Background: a lift's motor cables hang in a free loop behind its motor, and the loop's far end needs a fixed point that travels with the motor.

Datum: the front one of two M4 threads in the top of a carrier bar. The second thread is 30 behind it.

- The cable clip's M3 screw must stand 135.5 behind the datum and 63.9 toward the lift's middle, level with the bar's top.
- The bar is 22 wide, centred on the threads, and ends 72 behind the datum.
- The motor is in the way: it stands higher than the bar's top, 30 to either side of the lift's middle (85.9 from the threads), and ends 111 behind the datum.
- Lift arms swing past, 12.1 outboard of the threads.
- The loop pulls with up to 20 N in any direction, at the cables, which the clip holds 14.5 behind its screw.
- Quantity: 150 a year, dry indoor use.

A straight line from the bar to the clip would run close by the motor's corner, so the bracket goes back along the bar first and then turns inward. Both legs are 20 wide. The outer edge passes the swinging arms by 2.1 mm, and the cross leg stays 14 mm behind the motor.

It all lies in one plane, so it is a flat laser-cut piece of S235 with no bend, zinc plated. At 3 mm thick it stands 73.5 mm free behind the bar's end. A 20 N pull upward lifts it off the bar, so it bends most at the rear M4 screw, 120 mm from the cables: 2.4 N m, about 103 MPa across the screw's hole, with a further 23 MPa of twist from the sideways reach; mild steel, which yields at 235 MPa, takes that.

The thickness also gives the clip's M3 screw six turns of thread, so no nut is needed under the loop. Two clearance holes of 4.5 mm take the M4 screws, and 5 mm corners spare the cables.

The part in build123d (millimetres):

```python
"""Loop bracket. Lies on the left carrier side and reaches round behind the servo, where it holds the far end of the cables' flex loop.

X runs outward from the lift's middle and Y to the rear; the front M4 thread lies at X = 85.9, Y = 144.7, and the bar's top is Z = 0.
"""

import math
from build123d import *

HIGH = (Align.CENTER, Align.CENTER, Align.MAX)
CLEAR = {3: 3.4, 4: 4.5, 5: 5.5, 6: 6.6}  # ISO 273 medium


def bore(d, depth):
    """A plain hole, down from each current location."""
    Cylinder(d / 2, depth, align=HIGH, mode=Mode.SUBTRACT)


def figure(points, grow=0):
    """A polygon, grown or shrunk all round."""
    corners = [Vector(*p) for p in points]
    if sum(a.cross(b).Z for a, b in zip(corners, corners[1:] + corners[:1])) < 0:
        corners.reverse()
    outward = [(b - a).normalized().cross(Vector(0, 0, 1)) for a, b in zip(corners, corners[1:] + corners[:1])]
    with BuildSketch() as shape:
        Polygon(*(p + (a + b) * (grow / (1 + a.dot(b))) for p, a, b in zip(corners, outward[-1:] + outward, outward)), align=None)
    return shape.sketch


LINK_L = 410
PLAY = 0.1
BUSH_FLANGE = (23, 1)
STEP = BUSH_FLANGE[1] + PLAY
INNER_X = 98
FRAME_X = INNER_X - STEP
FRONT_Y = -198
RISE, RISE_LOW, STROKE = 118, 59, 400  # height of one tier as it stands and at its lowest; travel of the tray
SPAN, SPAN_LOW, SPAN_HIGH = (math.sqrt(LINK_L**2 - h**2) for h in (RISE, RISE_LOW, RISE_LOW + STROKE / 2))
REAR_Y = FRONT_Y + SPAN
CLAMP_REACH = 14.5
LOOP_X, LOOP_Y = 22, REAR_Y + 100  # where the clip holds the cables, at the far end of their flex loop, behind the lift's servo
LOOP_BRACKET, LOOP_SCREWS = (20, 3), [REAR_Y - 20, REAR_Y - 50]
SIDE_T = 22
LOOP_SPOTS, LOOP_CLIP_AT = [(FRAME_X - SIDE_T / 2, y) for y in LOOP_SCREWS], (LOOP_X, LOOP_Y - CLAMP_REACH)

(x, front), (tip, y), half = LOOP_SPOTS[1], LOOP_CLIP_AT, LOOP_BRACKET[0] / 2
with BuildPart() as bracket:
    with BuildSketch() as outline:
        add(figure([(x - half, front - half), (x + half, front - half), (x + half, y + half), (tip - half, y + half), (tip - half, y - half), (x - half, y - half)]))
        fillet(outline.vertices(), 5)
    extrude(amount=LOOP_BRACKET[1])
    with Locations((0, 0, LOOP_BRACKET[1])):
        for d, spots in ((CLEAR[4], LOOP_SPOTS), (3, [LOOP_CLIP_AT])):
            with Locations(spots):
                bore(d, LOOP_BRACKET[1])

result = bracket.part
```
